Two coil springs push a robot's drive wheels down, and something above has to take their thrust. That is this part; one per robot, 100 a year.

Datum is the midpoint between the springs, on top of the base plate. The springs stand 83 mm to each side, 28 mm outside diameter, and need their upper seat 40.5 mm up. A rubber buffer with a 10 mm M6 stud hangs inside each. Two M8 studs rise from the plate 48 mm to each side, in line with the springs, with 16 mm spacers round them up to the seat's height. The part must slide down these studs as their nuts load the springs.

Each spring pushes with 197 N at rest and 282 N at full travel. At full travel the gearheads come within 20 mm of this line from behind. The tyres begin 106 mm to each side.

Studs and springs stand in one line, so a straight bar does it, with no twist as the nuts pull it down. I saw it from 30 × 10 mm flat bar in 6061-T6 and drill four holes, two of them tapped; nothing else is machined.

At full travel each spring pushes with 282 N, 35 mm outside its stud, which makes 9.9 N m. Across the 9 mm stud hole, 21 mm of width is left: 9,900 / (21 × 10²/6) = 28 MPa. That leaves ample room for shocks when the buffers meet.

The thickness also gives the buffers' M6 studs their full 10 mm of thread. At 30 mm the bar just covers the 28 mm springs and stays 5 mm clear of the gearheads at full travel. It is 196 mm long, which leaves 8 mm to each tyre.

The part in build123d (millimetres):

```python
"""Spring bridge. z = 0 is its underside, 40.5 mm above the datum on the base plate; x runs from spring to spring."""

from build123d import *

CLEAR = {3: 3.4, 4: 4.5, 5: 5.5, 6: 6.6, 8: 9}
ROCKER_X = 70
ROCKER_T = 26
SPRING_X = ROCKER_X + ROCKER_T / 2
BRIDGE = (196, 30, 10)
STUD_X = 48
ON_FLOOR = (Align.CENTER, Align.CENTER, Align.MIN)

with BuildPart() as bridge:
    Box(*BRIDGE, align=ON_FLOOR)
    with GridLocations(2 * STUD_X, 0, 2, 1):
        Hole(CLEAR[8] / 2)
    with GridLocations(2 * SPRING_X, 0, 2, 1):
        Hole(6 / 2)  # M6 for the buffers

result = bridge.part
```
